One fitter with a hoist must be able to hang a 50 kg film carriage on its trolley and let go before any screw is in. Design the piece on the carriage that does this. It also holds the sensor that sees the load's top.

The carriage's back is an upright sheet; its front face is zero. The trolley has two side plates, 9.53 thick, centred 44.8 left and right. Each has a level ledge on top, ending in a horn that rises 16 and lies between 0.5 and 16 ahead of zero. The carriage may sit up to 1.5 off centre either way.

The sensor is an M18 photocell looking right, 29 ahead of zero and 68 above the ledges, with its head seated 69 right of centre. A cover reaches 4 ahead of zero on that side, above the ledges. The piece may reach 51 ahead. 300 a year.

Hanging calls for a level shelf that drops over the horns. I make it from 4.76 mm S235, laser-cut with one fold and welded to the carriage's back. The shelf lies on both ledges. Two notches, 12.6 mm wide and 16.3 mm deep, take the horns, with 1.5 mm to spare on each side for centring.

Strength is checked where the notches and the cut at the right end leave least metal, about 89 mm of width. The 50 kg is 490 N; at 16 mm from the back it makes 7,800 N·mm, and 89 × 4.76² / 6 = 336 mm³ gives 23 MPa.

At the right end the sheet folds up 88 mm and carries the photocell in an 18.5 mm hole, so the sensor needs no bracket of its own. The first 9 mm of this upright are cut away to clear the cover, which leaves more than 10 mm of metal round the hole. The cut runs on through the shelf as far as the right notch.

CAD program (CadQuery, mm):

```python
"""Hanger. +x is forward, +y left and +z up. The front face of the carriage's back, the brief's zero, is at x = -163; the ledges are at z = 500."""

import cadquery as cq

SKIN = 1.52
PLATE5 = 4.76
PLATE10 = 9.53
BEND_R = 5.5  # inside radius
SIDES = (1, -1)  # left, right

TROLLEY_Y = 40
LEDGE_Z = 500
HORN_X = -147
EAR_Y, EAR_X = TROLLEY_Y + PLATE10 + SKIN, -112  # the notches' outer edges, and the hanger's front edge
BACK_X = -163
LID_X = -159
PHOTOCELL = (-134, -EAR_Y - 18, 568)  # its seat on the upright's outer face

_, y, z = PHOTOCELL
outer_r = BEND_R + PLATE5

hanger = (
    cq.Workplane("YZ", origin=(BACK_X, 0, 0))
    .moveTo(y, z + 20)
    .lineTo(y, LEDGE_Z + outer_r)
    .tangentArcPoint((y + outer_r, LEDGE_Z), relative=False)
    .lineTo(EAR_Y + 12, LEDGE_Z)
    .lineTo(EAR_Y + 12, LEDGE_Z + PLATE5)
    .lineTo(y + outer_r, LEDGE_Z + PLATE5)
    .tangentArcPoint((y + PLATE5, LEDGE_Z + outer_r), relative=False)
    .lineTo(y + PLATE5, z + 20)
    .close()
    .extrude(EAR_X - BACK_X)
)

notches = (
    cq.Workplane("XY", origin=(0, 0, LEDGE_Z))
    .pushPoints([(BACK_X, s * (TROLLEY_Y + PLATE10 / 2)) for s in SIDES])
    .rect(2 * (HORN_X + 0.3 - BACK_X), PLATE10 + 2 * SKIN)
    .extrude(PLATE5)
)
hanger = hanger.cut(notches)

# it clears the cover, and runs on through the shelf to the right notch
clearance = cq.Workplane("XY", origin=(BACK_X, y, LEDGE_Z)).box(
    LID_X + 5 - BACK_X, -EAR_Y - y, z + 20 - LEDGE_Z, centered=False
)
hanger = hanger.cut(clearance)

photocell_hole = cq.Workplane("XZ", origin=PHOTOCELL).circle(18.5 / 2).extrude(-30)  # M18
hanger = hanger.cut(photocell_hole)

result = hanger
```
